800,000 of these a year: the sheet from which a servo motor's stator stack is built.

All sizes are from the shaft axis. The rotor is 78.6 across over its band and has six magnet poles, each 56° wide, giving 0.7 T in the gap. At 3000 rpm the iron sees 150 Hz. Leave about 0.7 mm of running clearance.

The winding has three phases with one slot for each pole and phase. Each slot takes 42 round wires, 1.33 mm over the enamel, inside 0.3 mm paper, and paper closers rest behind the slot's mouth. The wires are drawn in from the end.

Outside, the stack is shrunk into an aluminium housing bored 128.0. It must stay tight from 20 to 110 °C. The stack must be set to a known angle in the stacking and shrinking fixtures.

Six poles and three phases make 18 slots. At this number a progressive die is the only sensible tool. M400-50A, 0.5 thick with an insulating coat, keeps eddy currents small at 150 Hz.

The bore is 80, for 0.7 of clearance. Each tooth gathers the flux of a 13.96 pitch into 7.4 of parallel iron: 0.7 × 13.96 / 7.4 = 1.3 T, which leaves some room for the peak current's field. The back is 9.6 deep and carries half a pole's flux at about 1.4 T.

That leaves a slot of about 119 mm², half filled by the 58 mm² of round wire; paper and gaps take the rest. The mouth is only 2.5 wide, and lips 1.6 deep give the closers a ledge.

The outside is 128.2. Aluminium outgrows steel by 0.0015 a kelvin on this size, so 0.07 of the 0.2 interference is left at 110 °C. A notch 4 wide behind one tooth sets the angle and takes no iron from the narrow back over a slot.

The part in build123d (millimetres):

```python
"""Stator sheet."""

from functools import cache
from math import cos, radians, tan
from build123d import *

SHEET_T = 0.5
STATOR_D, STATOR_BORE = 128, 80
SHRINK = 0.2  # steel in aluminium loses 0.0015 a kelvin: 0.07 is left in a case at 110 C, and the fit holds to 155 C
NOTCH_R, NOTCH_W = 62.5, 4  # clocks the sheets in the stack, and the stack in the shrinking fixture
SLOTS = 18
STATOR_SLOT = dict(bore=STATOR_BORE, mouth=2.5, lip=1.6, tooth=7.4, bottom=54.5, corner=2.5)
STATOR_TURN = 81
NOTCH_ANGLE = 270 - STATOR_TURN


def slope(angle):
    return tan(radians(angle))


def outline(points, plane=Plane.XZ):
    """A closed sketch through (u, v) or (u, v, corner radius); on the XZ plane it is a half section (radius, z)."""
    with BuildSketch(plane) as sketch:
        Polygon(*(p[:2] for p in points), align=None)
        for u, v, radius in (p for p in points if len(p) > 2):
            fillet(sketch.vertices().sort_by_distance((u, v, 0))[0], radius)
    return sketch.sketch


def annulus(bore, outside, z=0):
    with BuildSketch(Plane.XY.offset(z)) as sketch:
        Circle(outside / 2)
        Circle(bore / 2, mode=Mode.SUBTRACT)
    return sketch.sketch


def slot_width(x, tooth):
    """Half a slot's width at x from the axis, between parallel teeth."""
    return x * slope(180 / SLOTS) - tooth / 2 / cos(radians(180 / SLOTS))


def slot_points(bore, mouth, lip, tooth, bottom, corner):
    """A half-closed slot along X."""
    x = bore / 2 + lip
    side = [(bore / 2 - 1, mouth / 2), (x - 0.6, mouth / 2, 0.3), (x, slot_width(x, tooth), 0.4), (bottom, slot_width(bottom, tooth), corner)]
    return [(u, -v, *r) for u, v, *r in side] + side[::-1]


def notch_points():
    """The notch in the stator's back, along X; it lies behind a tooth."""
    half, outside = NOTCH_W / 2, STATOR_D / 2 + 1
    return [(NOTCH_R, -half, 0.3), (outside, -half), (outside, half), (NOTCH_R, half, 0.3)]


def lamination(outside, slot, notch=None):
    with BuildPart() as sheet:
        with BuildSketch():
            add(annulus(slot["bore"], outside))
            with PolarLocations(0, SLOTS):
                add(outline(slot_points(**slot), Plane.XY), mode=Mode.SUBTRACT)
            if notch:
                add(outline(notch, Plane.XY).rotate(Axis.Z, NOTCH_ANGLE), mode=Mode.SUBTRACT)
        extrude(amount=SHEET_T)
    return sheet.part


@cache
def make_stator_sheet():
    return lamination(STATOR_D + SHRINK, STATOR_SLOT, notch_points())


result = make_stator_sheet()
```
